Between the filter and the fan of a robot vacuum we need an airtight link. Datum: the fan's vertical axis, and the top of two posts that carry the link; y is rearward.

- Posts: at x = ±42, y = −6, z = 0, cored for 2.9 mm screws.
- Fan: its 30 mm eye faces up at z = −2.6. A foam ring lies on it, 31 to 42 mm across and 4 mm thick, to be squeezed by about a third.
- Filter: its frame faces rearward at y = −39.9, with an opening 121 mm wide from z = −15 to 11.8. A foam frame 3 mm thick, 129 mm wide, from z = −19 to 15.8, seals it and wants about 30 % squeeze.
- Above, two screw heads at x = ±20, y = −24 hang down to z = 14.6; the deck is at z = 21.4. Below the eye, the fan's casing reaches forward to y = −34.5, and the foam collar round its outlet, on the left, begins at x = −72. The body's rear wall is at y = 35.

The fan draws 2,500 Pa, in dusty air that has passed the filter. 200,000 a year.

The filter is wide and upright, and the fan's eye is round and looks up. A flat tube over the fan joins them. Screw heads at z = 14.6 and the foam below leave it 13.4 mm of height outside and about 10 mm inside.

At the filter end a 2 mm flange, 142 mm wide, closes off the whole frame. It stands 2.1 mm from it, which squeezes the 3 mm foam by 30 %. The tube starts there 66 mm wide, about 670 mm², close to the eye's 707 mm². It narrows and ends in a round nose behind the eye. Its underside stays flat for the foam ring, which is pressed to about 2.7 mm.

At 2,500 Pa the 1.8 mm roof sees only 2 to 3 MPa, so plain ABS will do.

Injection moulding draws the hollow along the tube, out through the flange, so there is no joint to leak. One slide from below forms the eye and the holes in the two ears.

The model, in FreeCAD:

```python
"""Fan duct, in the robot's coordinates: the fan's axis is at x = 0, y = 137, and the tops of the two posts are at z = 39.6."""

import math

import FreeCAD as App
import Part
from FreeCAD import Vector

THIN = 2
DRAFT = 0.6
THIN_COVE = 0.9
CLEAR = 3.3
SIDES = (1, -1)


def pair(*places):
    """Each place on the right, and its mirror image on the left."""
    return [(side * x, y) for x, y in places for side in SIDES]


BIN_TOP = 60.5
FILTER_HALF = 62
FILTER_LOW = 23
DUCT_Y, DUCT_LOW, DUCT_HIGH, DUCT_WALL, DUCT_SCREWS = 99.2, 39.6, 53, 1.8, pair((42, 131))
FAN_Y = 137
FAN_EYE = 15


def outline(z, *corners):
    """A level face at z through corners (x, y), or (x, y, radius) where they are rounded."""
    points = [Vector(c[0], c[1], z) for c in corners]
    bends = []
    for i, corner in enumerate(corners):
        p = points[i]
        if len(corner) == 2:
            bends.append([p])
            continue
        radius = corner[2]
        back = (points[i - 1] - p).normalize()
        ahead = (points[(i + 1) % len(points)] - p).normalize()
        half = back.getAngle(ahead) / 2
        reach = radius / math.tan(half)
        middle = p + (back + ahead).normalize() * (radius / math.sin(half) - radius)
        bends.append([p + back * reach, middle, p + ahead * reach])
    edges = []
    for i, bend in enumerate(bends):
        edges.append(Part.LineSegment(bends[i - 1][-1], bend[0]).toShape())
        if len(bend) == 3:
            edges.append(Part.Arc(*bend).toShape())
    return Part.Face(Part.Wire(edges))


def across(half, *corners):
    """A prism across the robot, from x = -half to half, with a section through corners (y, z)."""
    points = [Vector(-half, y, z) for y, z in corners]
    return Part.Face(Part.makePolygon(points + points[:1])).extrude(Vector(2 * half, 0, 0))


def holes(places, d, z0, z1):
    """Plain pin holes and seats."""
    return [Part.makeCylinder(d / 2, z1 - z0, Vector(x, y, z0)) for x, y in places]


def duct_lean(y):
    """How far the draft has lifted the duct's underside, from the level of its screws."""
    return (y - DUCT_SCREWS[0][1]) * math.tan(math.radians(DRAFT))


def duct_body(wall):
    """A flat tube from the filter to over the fan's eye, that narrows on its way."""
    start, end = DUCT_Y + (-1 if wall else 1), FAN_Y + 23 - wall
    plan = outline(DUCT_LOW - 1, (-35 + wall, start), (35 - wall, start), (23 - wall, end, 21 - wall), (-23 + wall, end, 21 - wall))
    side = across(
        40,
        *[(y, DUCT_LOW + duct_lean(y) + wall) for y in (start, end + 1)],
        (end + 1, DUCT_HIGH - wall - 0.7),
        (start, DUCT_HIGH - wall),
    )
    tube = plan.extrude(Vector(0, 0, DUCT_HIGH - DUCT_LOW + 2)).common(side).Solids[0]
    under, *_, top = sorted(tube.Faces, key=lambda f: f.CenterOfMass.z)
    edges = top.Edges + under.Edges if wall else top.Edges  # outside, the underside stays flat for the fan's gasket
    return tube.makeFillet(THIN_COVE + DUCT_WALL - wall, [e for e in edges if e.CenterOfMass.y > start + 1])


flange = Part.makeBox(
    2 * (FILTER_HALF + 9), THIN, BIN_TOP - FILTER_LOW + 7, Vector(-FILTER_HALF - 9, DUCT_Y, FILTER_LOW - 7)
)
flange = flange.makeFillet(3, [e for e in flange.Edges if abs(e.Length - THIN) < 1e-4])

x, y = DUCT_SCREWS[0]
ears = outline(DUCT_LOW - 1, (-x - 5, DUCT_Y + 1), (x + 5, DUCT_Y + 1), (x + 4, y + 4, 3.5), (-x - 4, y + 4, 3.5))
wedge = across(
    60,
    *[(v, DUCT_LOW + duct_lean(v)) for v in (DUCT_Y, y + 5)],
    *[(v, DUCT_LOW + 1.8 - duct_lean(v)) for v in (y + 5, DUCT_Y)],
)
ears = ears.extrude(Vector(0, 0, 4)).common(wedge).Solids[0]

duct = flange.multiFuse([duct_body(0), ears]).removeSplitter().Solids[0]


def inside_corner(edge):
    """Whether an edge is where the duct and its ears meet the flange, or where the ears meet the duct."""
    at_flange = all(abs(v.Y - DUCT_Y - THIN) < 1e-4 and abs(v.X) < x + 6 for v in edge.Vertexes)
    at_duct = all(abs(v.X) < x - 2 and v.Y < y + 4.01 for v in edge.Vertexes)
    return at_flange or at_duct


duct = duct.makeFillet(THIN_COVE, [e for e in duct.Edges if inside_corner(e)])
duct = duct.cut(duct_body(DUCT_WALL))
for hole in holes([(0, FAN_Y)], 2 * FAN_EYE, DUCT_LOW - 1, DUCT_LOW + 4) + holes(DUCT_SCREWS, CLEAR, DUCT_LOW - 1, DUCT_LOW + THIN):
    duct = duct.cut(hole)

result = duct.removeSplitter()
Part.show(result)
```
